Foam dust must stay out of a robot's base, whose round underside is closed by a thin cover. This part seals that joint.

- Opening in the base: 190 mm across.
- Cover: 222 mm across, 3 mm aluminium.
- Eight M4 screws on a 206 mm circle. Each carries a washer, 9 mm across and 0.8 mm thick, which sets the gap between base and cover.
- The screws should not have to pull more than 200 N each to close the joint.
- Protection wanted: IP65. The cover comes off for service and goes back.
- 40 a year.

The gap is fixed at 0.8 mm, so the seal's free thickness sets its squeeze. A 1.2 mm sheet of closed-cell EPDM foam is pressed by a third, which takes about 0.1 MPa. On some 9,800 mm² that is 980 N, or 122 N a screw. A solid rubber sheet would need far more and bend the thin cover between its screws.

The ring fills the whole land, from 190 to 222 mm. Eight holes of 9.4 mm clear the washers by 0.2 mm all round, so the washers touch metal on both sides and the foam cannot be overtightened. At each hole 3.3 mm of foam remains inside and outside, and the sealing line is unbroken.

It is laser-cut from sheet, with no die to pay for.

The part in build123d (millimetres):

```python
"""Bottom gasket."""

import math
from typing import NamedTuple
from build123d import *

PITCH = {3: 0.5, 4: 0.7, 5: 0.8, 6: 1, 8: 1.25, 10: 1.5, 12: 1.75, 16: 2}
CLEAR = {3: 3.4, 4: 4.5, 5: 5.5, 6: 6.6, 8: 9, 10: 11, 12: 13.5, 16: 17.5}
GASKET_SHEET = 1.2
GASKET = 0.8
LIMITER_PLAY = 0.4
WASHER = (4.3, 9, GASKET)  # ISO 7089 M4: bore, outside, and thickness, which sets the gap under the cover
FOOT_SCREW = 12
FOOT_CIRCLE = 280
FOOT_SEAT = 36
FOOT_DOWEL = 8
FOOT_DOWEL_SIDE = 20
BASE_MOUTH_R = 95
BOTTOM_PLATE = (222, 3, 206, 8)  # diameter, thickness, screw circle, screws


class Holes(NamedTuple):
    """Equal holes into the face `on`. kind: through, blind, tap, tap through, ream, blind ream or ream through. sink: a counterbore's diameter and depth."""
    on: Plane
    at: list
    d: float
    depth: float
    kind: str = "through"
    sink: tuple = None
    fine: float = None  # a fine thread's pitch

    pitch = property(lambda h: h.fine or PITCH[h.d])


def polar(r, degrees):
    return r * math.cos(math.radians(degrees)), r * math.sin(math.radians(degrees))


def circle_of(count, d, first=None):
    return [polar(d / 2, (180 / count if first is None else first) + 360 * k / count) for k in range(count)]


def level(z, up=1):
    return Plane((0, 0, z), x_dir=(1, 0, 0), z_dir=(0, 0, up))


FOOT_HOLES = circle_of(3, FOOT_CIRCLE, 0)
FOOT_DOWELS = [(x + u, y + v) for (x, y), (u, v) in zip(FOOT_HOLES[1:], (polar(FOOT_DOWEL_SIDE, 210), polar(FOOT_DOWEL_SIDE, 150)))]
BASE_UNDER = [Holes(level(0, -1), circle_of(BOTTOM_PLATE[3], BOTTOM_PLATE[2]), 4, 8, "tap"), Holes(level(0, -1), FOOT_DOWELS[:1], FOOT_DOWEL, 14, "ream"), Holes(level(0, -1), FOOT_HOLES, CLEAR[FOOT_SCREW], FOOT_SEAT + 1)]

with BuildPart() as gasket:
    with BuildSketch():
        Circle(BOTTOM_PLATE[0] / 2)
        Circle(BASE_MOUTH_R, mode=Mode.SUBTRACT)
        with Locations(*BASE_UNDER[0].at):
            Circle((WASHER[1] + LIMITER_PLAY) / 2, mode=Mode.SUBTRACT)
    extrude(amount=GASKET_SHEET)

result = gasket.part
```
